An AGV's drive wheel and rear caster share one rocking arm, so that grip grows with the load. Design the arm; 600 are needed a year. Datum: floor under the drive axle, x forward, z up, in mm.

- Pivot: a 20 pin at x −205, z 200, in a fork 22 wide with a 1.5 thrust washer on each side. The fork's column spans x −226 to −184 and is solid below z 156, in the arm's own plane.
- Drive gearbox: axis at x 0, z 90; spigot 56; four M8 on 66 × 54. From its face to the wheel hub there are 22; the hub's boss is 50 across there, so the screws' heads stand clear round it.
- Caster carrier: a 10 thick plate with its top at z 112, 86 long about x −330, welded under the arm. The caster's axis is 60 inboard of the arm's middle, and its wheel stands up to 23 off that axis. It pushes up with 3.9 kN at most.
- Swing: 2.5° each way. Two 20 × 15 rubber buffers, one on the base plate (z 40) at x 72 and one on the column's back at z 105, are squeezed 3 before a solid stop.

The column stands in the arm's plane, so the arm arches over it: one leg runs down to the gearbox, the other to the caster. A single flat part does this, laser-cut from 20 mm S355 and zinc-plated. The caster's plate is welded on before machining and plating, since the heat could warp finished bores, and zinc would give off fumes and spoil the weld.

The rear leg is weakest beside the pivot, where it is 37 mm wide. With the caster swung inboard, 3.9 kN bends it by about 72 MPa in its plane and 100 MPa sideways. With direct load that makes about 175 MPa, half the yield. The sideways part is why the plate is 20 thick.

Round the pin both faces are milled to 18.7, which leaves 0.3 of end play between the washers. Pin bore and 56 gearbox seat are finished in one set-up, so wheel axis and pivot agree. A hole from the top edge takes an M8 set screw that holds the pin.

The sole and the heel are cut at the swing's angle, so they land flat at 2.5°, once the buffers have given 3 mm.

CAD program (FreeCAD, mm):

```python
"""Rocker arm. It arches over its seat, from the gearbox to the caster."""

import FreeCAD as App
import Part
from FreeCAD import Vector

CLEARANCE = 28
BASE_T = 12
BASE_TOP = CLEARANCE + BASE_T
WHEEL_D = 180
AXLE_Z = WHEEL_D / 2
PIVOT_X = -205
PIVOT_Z = 200
SWING = 2.5
PIN_D = 20
ARM_T = 20
ARM_R = 3
ARM_TOP = 136
ARM_NOSE = 85
ARM_TAIL = -360
ARM_KNEES = (-310, -25)
EYE_OVER, EYE_UNDER, EYE_W, EYE_T = 27, 30, 46, 18.7  # a bar round its pin, and the band that is faced there on both sides
BUFFER_D, BUFFER_H, BUFFER_SQUEEZE, NOSE_BUFFER, HEEL_BUFFER = 20, 15, 3, 72, 105  # x of the one on the base, z of the one on the seat
ARM_SOLE, ARM_HEEL = (-45, 55), (122, 140)  # once a buffer is squeezed, the sole (x) lands on the base plate or the heel (z) on the seat
REAR_CASTER = (-330, 228)
CASTER_H = 102
CASTER_PLATE = (86, 102)
CASTER_PLATE_T = 10
ARM_UNDER = CASTER_H + CASTER_PLATE_T
CHEEK_W = 42
DRIVE_PILOT = 56
DRIVE_PITCH = (66, 54)
CLEAR = {3: 3.4, 4: 4.5, 5: 5.5, 6: 6.6, 8: 9, 10: 11, 12: 13}
FLIP = App.Rotation(Vector(1, 0, 0), 180)
SIDES = (-1, 1)


def four(pitch, at=(0, 0)):
    return [(at[0] + i * pitch[0] / 2, at[1] + j * pitch[1] / 2) for i in SIDES for j in SIDES]


def bored(d, depth, lead=0.5):
    """A seat going down from z = 0, with a lead-in at its mouth."""
    seat = Part.makeCylinder(d / 2, depth, Vector(0, 0, -depth))
    mouth = Part.makeCone(d / 2, d / 2 + lead, lead, Vector(0, 0, -lead))
    return seat.fuse(mouth).removeSplitter()


def both_faces(x, y, thickness=ARM_T):
    return [App.Placement(Vector(x, y, 0), turn) * App.Placement(Vector(0, 0, thickness / 2), App.Rotation())
            for turn in (App.Rotation(), FLIP)]


def swing_bar(corners, pivot, screws=()):
    """A plate on edge, faced round the pin's bore, with its set screw's hole, and others if screws are listed (here none); y is up."""
    points = [Vector(x, y, -ARM_T / 2) for x, y in corners]
    side = Part.Face(Part.makePolygon(points + points[:1]))
    bar = side.extrude(Vector(0, 0, ARM_T))
    bar = bar.makeFillet(ARM_R, [e for e in bar.Edges if e.BoundBox.ZLength > ARM_T / 2])

    facing = Part.makeBox(EYE_W, 3 * EYE_UNDER, ARM_T - EYE_T, Vector(-EYE_W / 2, -3 * EYE_UNDER / 2, 0))
    places = both_faces(*pivot, EYE_T)
    bar = bar.cut([facing.transformed(place.toMatrix()) for place in places])
    bar = bar.cut([bored(PIN_D, EYE_T).transformed(place.toMatrix()) for place in places])

    for x, bottom in (pivot, *((x, ARM_UNDER) for x in screws)):
        depth = pivot[1] + EYE_OVER - bottom
        bar = bar.cut(Part.makeCylinder(8 / 2, depth + 1, Vector(x, bottom, 0), Vector(0, 1, 0)))
    return bar.removeSplitter()


def landing(x, z, way):
    """Where a point of the arm stands that comes to (x, z) at the end of its swing, wheel down (1) or up (-1)."""
    p = App.Rotation(Vector(0, 0, 1), way * SWING).multVec(Vector(x - PIVOT_X, z - PIVOT_Z, 0))
    return round(PIVOT_X + p.x, 1), round(PIVOT_Z + p.y, 1)


squeezed, half, back, eye = BUFFER_H - BUFFER_SQUEEZE, BUFFER_D / 2 + 2, PIVOT_X - CHEEK_W / 2, EYE_W / 2 + 4
sole = [landing(x - 7, BASE_TOP, 1) for x in ARM_SOLE]
nose = [landing(NOSE_BUFFER + side * half, BASE_TOP + squeezed, 1) for side in SIDES]
heel = [landing(back, z, -1) for z in reversed(ARM_HEEL)]
pad = [landing(back - squeezed, HEEL_BUFFER - side * half, -1) for side in SIDES]
corners = [*sole, *nose, (nose[1][0], ARM_NOSE), (ARM_SOLE[1], ARM_TOP), (ARM_KNEES[1], ARM_TOP), (PIVOT_X + eye, PIVOT_Z + EYE_OVER), (PIVOT_X - eye, PIVOT_Z + EYE_OVER),
           (ARM_KNEES[0], ARM_TOP), (ARM_TAIL, ARM_TOP), (ARM_TAIL, ARM_UNDER), (REAR_CASTER[0] + CASTER_PLATE[0] / 2 + 15, ARM_UNDER), (pad[1][0] - half, pad[1][1]),
           *reversed(pad), *reversed(heel), (PIVOT_X - eye, PIVOT_Z - EYE_UNDER), (PIVOT_X + eye, PIVOT_Z - EYE_UNDER), (ARM_SOLE[0] - 12, AXLE_Z)]

arm = swing_bar(corners, (PIVOT_X, PIVOT_Z))
arm = arm.cut([bored(DRIVE_PILOT, ARM_T).transformed(place.toMatrix()) for place in both_faces(0, AXLE_Z)])
arm = arm.cut([Part.makeCylinder(CLEAR[8] / 2, ARM_T + 2, Vector(x, y, -ARM_T / 2 - 1))
               for x, y in four(DRIVE_PITCH, (0, AXLE_Z))])

result = arm.removeSplitter()
Part.show(result)
```
